A finger moves this knob to switch a toy on and off. It is fitted from outside, when the housing is already on and nobody can reach behind the wall.

Depths are measured inward from the wall's outer face.

- Slot: 22.2 x 8.8 mm with round ends, its length along the travel. The wall is 1.8 mm thick.
- The slide switch behind it has a lever 4 mm long along the travel and 3 mm wide. The lever's end is at 2.55 mm and the switch's face at 6.55 mm.
- Travel: 4 mm. The switch itself sets both end positions.
- The knob must stay in when pulled or when the toy is dropped, slide freely, and give a fingertip a good hold.
- 100,000 a year, with no screw or glue.

With no access from behind, the knob has to lock itself in as it is pushed home. It is a hollow ABS moulding, 17 x 8.5 mm, which leaves 0.3 mm across the 8.8 mm slot.

Two barbs, one on each long side, stand out 0.55 mm. Their sloped tips let them spring through the slot, and their square faces then overlap the back of the wall by 0.4 mm. They sit 2.05 mm deep against a 1.8 mm wall, so the knob slides without binding.

Two prongs reach down on either side of the lever with at most 0.1 mm of play each, so little of the 4 mm travel is lost. A cross rib stops on the lever's end and keeps a hard push from driving the knob inward. The slot is longer than knob plus travel, which leaves the end stops to the switch.

The knob stands about 4.4 mm proud, with its top edge rounded by 1 mm.

The part in build123d (millimetres):

```python
"""Slider. Along z from the faces of its two barbs. It is pushed in from outside: the barbs catch behind the wall, and the fork takes the switch's lever."""

import math
from build123d import *

FINE_DRAFT = 0.6
LAP_PLAY = 0.15
RECESS_Y = 61.5
KNOB_W = 17
KNOB_H = 8.5
KNOB_PROUD = 4.5
PAD_Y, KNOB_WALL, KNOB_BARB, KNOB_BARB_W, KNOB_BARB_L, FORK_T, FORK_H = 59.6, 1.1, 0.55, 6, 2, 1.2, 4
SLIDE_SWITCH_LEVER = 4  # how far the lever stands out
SLIDE_SWITCH_LEVER_X = 4  # lever size along the travel


def bearing(a, b):
    return math.degrees(math.atan2(b[1] - a[1], b[0] - a[0]))


SLIDER_Y = PAD_Y - LAP_PLAY
SWITCH_Y = SLIDER_Y - 0.5 - SLIDE_SWITCH_LEVER  # the face that its lever stands on


def drafted(outline, root, tip, draft=FINE_DRAFT):
    """An outline at the level of its root, narrowing toward its tip."""
    face = outline.face()
    solid = Solid.extrude_taper(face, (0, 0, abs(tip - root)), draft) if draft else Solid.extrude(face, (0, 0, abs(tip - root)))
    return Pos(0, 0, root) * (solid if tip > root else solid.mirror(Plane.XY))


def polygon(points):
    """A face that looks up."""
    area = sum(a[0] * b[1] - b[0] * a[1] for a, b in zip(points, [*points[1:], points[0]]))
    return Face(Wire.make_polygon([(*p, 0) for p in (points if area > 0 else points[::-1])]))


def block(xs, ys, root, tip, draft=FINE_DRAFT):
    (x0, x1), (y0, y1) = sorted(xs), sorted(ys)
    return drafted(polygon([(x0, y0), (x1, y0), (x1, y1), (x0, y1)]), root, tip, draft)


def bar(a, b, width):
    """The outline of a round-ended bar between two points."""
    with BuildSketch() as outline:
        with Locations(((a[0] + b[0]) / 2, (a[1] + b[1]) / 2)):
            SlotCenterToCenter(math.dist(a, b), width, rotation=bearing(a, b))
    return outline.sketch


def across(face, reach=120):
    """A profile in the xz plane, run through along y."""
    return Solid.extrude(Pos(0, -reach, 0) * face, (0, 2 * reach, 0))


top, half = RECESS_Y - PAD_Y + KNOB_PROUD, KNOB_H / 2
ends = ((KNOB_H - KNOB_W) / 2, 0), ((KNOB_W - KNOB_H) / 2, 0)
barb = Plane.YZ * polygon([(half - KNOB_WALL, 0), (half + KNOB_BARB, 0), (half + KNOB_BARB, -0.4), (half - 0.2, -KNOB_BARB_L), (half - KNOB_WALL, -KNOB_BARB_L)])
barb = Solid.extrude(Pos(-KNOB_BARB_W / 2, 0, 0) * barb, (KNOB_BARB_W, 0, 0))
grip, tip = SLIDE_SWITCH_LEVER_X / 2 + 0.1, SWITCH_Y + 0.4 - SLIDER_Y
prong = block((grip - 0.1, grip + FORK_T + 0.1), (-FORK_H / 2, FORK_H / 2), top - 1, tip) - across(Plane.XZ * polygon([(grip - 0.3, tip), (grip + 0.6, tip), (grip - 0.3, tip + 1.3)]))
with BuildPart() as slider:
    add(drafted(bar(*ends, KNOB_H), 0, top, FINE_DRAFT))
    fillet(slider.faces().sort_by(Axis.Z)[-1].edges(), 1)
    add(drafted(bar(*ends, KNOB_H - 2 * KNOB_WALL), 0, top - 1.2), mode=Mode.SUBTRACT)
    add([Rot(0, 0, turn) * part for turn in (0, 180) for part in (barb, prong)])
    add(block((-grip - 0.3, grip + 0.3), (-FORK_T / 2, FORK_T / 2), top - 1, SWITCH_Y + SLIDE_SWITCH_LEVER + 0.1 - SLIDER_Y))  # stops on the lever's end

result = slider.part
```
